At the end of a robot arm, this part joins the last actuator to a force sensor. Measure from the actuator's joint plane.

- Actuator: a 58 mm seat, 13 mm long; behind it a 42 mm body and connector, up to 25 mm. It has radial M3 threads 7 mm from the joint plane; use those at ±67.5° and ±157.5°.
- A split cover ring grips a 64 mm diameter, hides the screws and ends at 13 mm. It needs a shoulder behind it.
- Sensor: 45 mm across, with a 28 mm pilot 3 mm long and M3 threads on a 37 mm circle at 0°, 120° and 240°. Its connector projects into this part, 3 mm beyond the pilot.
- A flat cable needs at least 12 mm between the two connectors.
- Sensor face no further than 50 mm.
- Load: 1.6 kg at 160 mm, torque up to 7 N·m.
- Every gram here loads the shoulder.
- Ten a year.

Everything is round and shares one axis, so the part is a turned 6061 cup. The actuator enters its open end, and the sensor sits on its 3 mm floor.

The cup ends 46 mm from the joint plane, which leaves about 15 mm between the connectors for the flat cable. The floor has a 28 mm hole for the sensor's pilot and plug, and three 3.4 mm holes for screws driven from inside. The sensor is therefore fitted before the cup goes onto the arm.

At the actuator the wall is 3 mm, enough to countersink four M3 screws. A 66 mm collar behind it stops the cover ring.

Beyond the collar the outside drops to 58.4 mm, leaving a 1.2 mm wall. This saves about 61 g at the end of the arm. At 7 N·m the wall sees only about 1 MPa in shear, so careful turning sets its thickness and not strength.

The part in build123d (millimetres):

```python
"""Wrist adapter."""

import math
from types import SimpleNamespace as Sizes
from build123d import *

EX = Vector(1, 0, 0)
EZ = Vector(0, 0, 1)


def turned(v, about, angle):
    return v.rotate(Axis((0, 0, 0), about), angle)


PITCH = {2.5: 0.45, 3: 0.5, 4: 0.7, 5: 0.8, 6: 1, 8: 1.25}
CLEAR = {2.5: 2.9, 3: 3.4, 4: 4.5, 5: 5.5, 6: 6.6, 8: 9}
SLIP = 0.015


def holes(kind, d, depth, spots, along=-EZ, bore=None, sink=None):
    """Like holes. kind: drill, tap or ream, with "blind" before it if it ends in the metal; bore: a counterbore's diameter and depth; sink: a countersink's diameter."""
    return [Sizes(kind=kind.split()[-1], blind="blind" in kind, d=d, depth=depth, at=Vector(p), along=Vector(along), bore=bore, sink=sink) for p in spots]


def ring(r, count, z=0, start=0):
    return [turned(EX * r, EZ, start + 360 * k / count) + EZ * z for k in range(count)]


def radial(kind, d, depth, r, count, z, start=0, **head):
    return [h for p in ring(r, count, z, start) for h in holes(kind, d, depth, [p], (EZ * z - p).normalized(), **head)]


def pilot_drill(h):
    """Diameter and depth of the drill that goes first."""
    if h.kind == "tap":
        return round(h.d - PITCH[h.d], 2), h.depth + 2.5 * PITCH[h.d] * h.blind
    return (h.d - 0.1, h.depth + h.blind) if h.kind == "ream" else (h.d, h.depth)


PILOT_H = 4
LITTLE = Sizes(name="Small", ring="Small", seat=29, can=21, skin=33, taps=8, screws=(67.5, 157.5, -157.5, -67.5), rated=3.6, peak=7, speed=48)
SEAT_L = 13
CUFF_L = 14
CUFF_GAP = 0.5
CUFF_WALL = 3
CUFF_SCREW_Z = 7


def cuff_screws(a, turn=0):
    return [h for angle in a.screws for h in radial("drill", CLEAR[3], CUFF_WALL + 0.5, a.seat + CUFF_WALL, 1, CUFF_SCREW_Z, angle + turn, sink=6.9)]


def root_section(a, length, floor, bore, waist=None, pilot=None):
    """A turned cup that takes half of an actuator; waist: its radius behind a narrow collar; pilot: the radius of a spigot under its floor."""
    outside = [(a.skin, CUFF_L + 0.6), (waist, CUFF_L + 1.5), (waist, length, 1)] if waist else [(a.skin, length, 1)]
    foot = [(pilot, length), (pilot, length + PILOT_H, 0.5), (bore, length + PILOT_H, 0.5)] if pilot else [(bore, length, 0.5)]
    return [(a.seat + SLIP, CUFF_GAP, 0.5), (a.seat + CUFF_WALL, CUFF_GAP, 0.3), (a.seat + CUFF_WALL, CUFF_L), (a.skin, CUFF_L), *outside, *foot, (bore, length - floor), (a.seat - 1, length - floor),
            (a.seat - 1, SEAT_L), (a.seat + SLIP, SEAT_L)]


ADAPTER_L = 46
ADAPTER_FLOOR = 3
SENSOR_BOLTS = 18.5
ADAPTER_SECTION = root_section(LITTLE, ADAPTER_L, ADAPTER_FLOOR, 14, waist=29.2)
ADAPTER_HOLES = holes("drill", CLEAR[3], ADAPTER_FLOOR, ring(SENSOR_BOLTS, 3, ADAPTER_L - ADAPTER_FLOOR), EZ)


def chamfered(points):
    """A half section (r, z); a third number chamfers that corner."""
    out = []
    for before, p, after in zip(points[-1:] + points, points, points[1:] + points[:1]):
        out += [tuple(p[i] + (q[i] - p[i]) * p[2] / math.dist(p[:2], q[:2]) for i in (0, 1)) for q in (before, after)] if len(p) > 2 else [p]
    return out


def half_section(points):
    with BuildSketch(Plane.XZ) as sketch:
        with BuildLine():
            Polyline(chamfered(points), close=True)
        make_face()
    return sketch.sketch


def drill(*lists):
    """Cuts listed holes into the part being built."""
    cutters = []
    for h in sum(lists, []):
        r, (core, deep) = h.d / 2, pilot_drill(h)
        mouth = [(h.bore[0] / 2, -0.5), (h.bore[0] / 2, h.bore[1]), (r, h.bore[1])] if h.bore else [(h.sink / 2, -0.5), (h.sink / 2, 0), (r, h.sink / 2 - r)] if h.sink else [(r, -0.5)]
        foot = [(r, h.depth), (core / 2, h.depth)] * (core < h.d) + [(core / 2, deep), (0, deep + 0.3 * core)] if h.blind else [(r, h.depth + 0.01), (0, h.depth + 0.01)]
        face = Face(Wire.make_polygon([(x, 0, z) for x, z in [(0, -0.5), *mouth, *foot]]))
        cutters.append(Solid.revolve(face, 360, Axis.Z).moved(Plane(h.at, z_dir=h.along).location))
    add(cutters, mode=Mode.SUBTRACT)


def turned_piece(points, *hole_lists):
    with BuildPart() as piece:
        revolve(half_section(points), Axis.Z)
        if hole_lists:
            drill(*hole_lists)
    return piece.part


result = turned_piece(ADAPTER_SECTION, cuff_screws(LITTLE), ADAPTER_HOLES)
```
